Circuit boards ride on a narrow flat belt along a guide rail, and this wheel turns the belt round. All distances count from the rail's guide face: the belt, 3.5 mm wide and 1 mm thick, runs from 0.4 to 3.9 mm in front of it, and nothing may stand out beyond 5 mm. At the rail's ends the wheel's axis lies 11 mm below the belt's top surface; half of the wheels sit 21 mm lower, near the rail's middle, where the belt's outer side runs over them. It turns on a ball bearing, 4 x 13 x 5 mm, that sits from 2.4 mm behind the face to 2.6 mm in front, partly in a round pocket 16.5 mm wide and 3.2 mm deep. The bearing's screw head is 7.6 mm across and ends at 4.8 mm. The belt moves at 200 mm/s and loads the wheel with about 55 N; 1,600 wheels a year.

Bearing and screw head together are 7.2 mm wide, more than the 5 mm allowed, so the wheel's hub sinks into the pocket. The hub is 15.6 mm thick, which leaves 0.45 mm all round and 0.3 mm to the pocket's floor.

The tread is 20 mm in diameter, as the axis height asks, and runs from 0.3 to 4 mm in front of the face. A single flange, 0.8 mm thick, keeps the belt from walking off toward the board; on the other side the rail does that. The flange rises 0.8 mm above the tread, so it stays 0.2 mm below the belt's surface and never touches a board. The wheel ends at 4.8 mm, level with the screw head.

The bearing presses into a 12.99 mm bore against a 0.5 mm lip. All diameters share one axis, so the wheel is turned from bar. Aluminium is strong enough for 55 N and cuts fast; anodising protects the tread.

The model, in OpenSCAD:

```openscad
// Belt idler.

$fn = 96;

idler_d = 20;
idler_sunk = 3.2;

idler_bore = 12.99; // seat of a 624
idler_shoulder_d = 11.5;
idler_hub_d = 15.6;
idler_flange_d = 21.6;

// back, shoulder, start and end of the tread, front
back = 0.3 - idler_sunk;
shoulder = 0.8 - idler_sunk;
start = 0.3;
tread = 4;
end = 4.8;

bore = idler_bore / 2;
lip = idler_shoulder_d / 2;
hub = idler_hub_d / 2;
r = idler_d / 2;
flange = idler_flange_d / 2;

rotate_extrude()
    polygon([
        [bore, shoulder],
        [lip, shoulder],
        [lip, back],
        [hub, back],
        [hub, start],
        [r, start],
        [r, tread],
        [flange, tread],
        [flange, end],
        [bore + 0.3, end],
        [bore, end - 0.3]
    ]);
```
